A tilting easel lid rests on a swinging prop, and this part gives the prop its footholds. Take the lid's hinge axis as datum. The deck that the part is glued to lies 7 mm below it, free from 31.6 to 231.6 mm behind it. The prop's pin is 117.6 mm from the axis and 1.7 mm above the lid's underside, which passes through the axis. The prop is 112 mm long from its pin and 30 mm wide, with a tip 1.5 mm thick. Shut, it lies over this part with its underside level with the axis, and may sink 1.5 mm at the tip. Wanted are four lid angles from about 60° to under 40°. As the lid rises, the tip must trail forward from notch to notch by itself. The prop pushes with up to 85 N, and 20,000 parts are needed a year.

Each notch must let the tip climb forward and stop it going back. A ramp rising forward at 10° ends at the rear in a face square to it, 3.2 mm deep.

The roots lie 92.6, 120.1, 147.6 and 175.1 mm behind the hinge axis. With the prop's 112 mm they give about 60, 54, 46 and 37°.

The rail is 5.5 mm thick, which leaves the 1.5 mm that the folded prop may sink. It is 30 mm wide like the prop, and 199.4 mm long.

Beech resists denting where the narrow tip lands. The grain runs lengthwise, because the prop pushes rearward on the notch faces with up to about 54 N. Between notches 8.8 mm of full-height wood remains, and even that alone, 30 mm wide, sees 0.2 MPa in shear. The piece is sawn from strip and the notches are routed straight across.

The model, in FreeCAD:

```python
"""Notched rail. Each notch is a ramp that falls rearward to a face square to it.

The origin is in the middle of the underside, on the deck: 131.6 mm behind the lid's hinge axis
and 7 mm below it. +y points forward, to the hinge axis, and +z up.
"""

import math

import FreeCAD as App
import Part
from FreeCAD import Vector

DEPTH = 260
FRAME_W = 30                        # stiles and rails of the lid and the base frame
SAWN = 0.6
PROP_W = 30
RACK_L, RACK_T = DEPTH - 2 * FRAME_W - SAWN, 5.5
NOTCH_DEPTH, NOTCH_SLOPE, NOTCH_PITCH = 3.2, 10, 27.5
NOTCH_YS = [39 - i * NOTCH_PITCH for i in range(4)]

slope = math.tan(math.radians(NOTCH_SLOPE))

result = Part.makeBox(PROP_W, RACK_L, RACK_T, Vector(-PROP_W / 2, -RACK_L / 2, 0))
for y in NOTCH_YS:
    outline = Part.makePolygon([
        Vector(-PROP_W / 2, y, RACK_T - NOTCH_DEPTH),
        Vector(-PROP_W / 2, y + NOTCH_DEPTH / slope, RACK_T),
        Vector(-PROP_W / 2, y - NOTCH_DEPTH * slope, RACK_T),
        Vector(-PROP_W / 2, y, RACK_T - NOTCH_DEPTH),
    ])
    notch = Part.Face(outline).extrude(Vector(PROP_W, 0, 0))
    result = result.cut(notch)

Part.show(result)
```
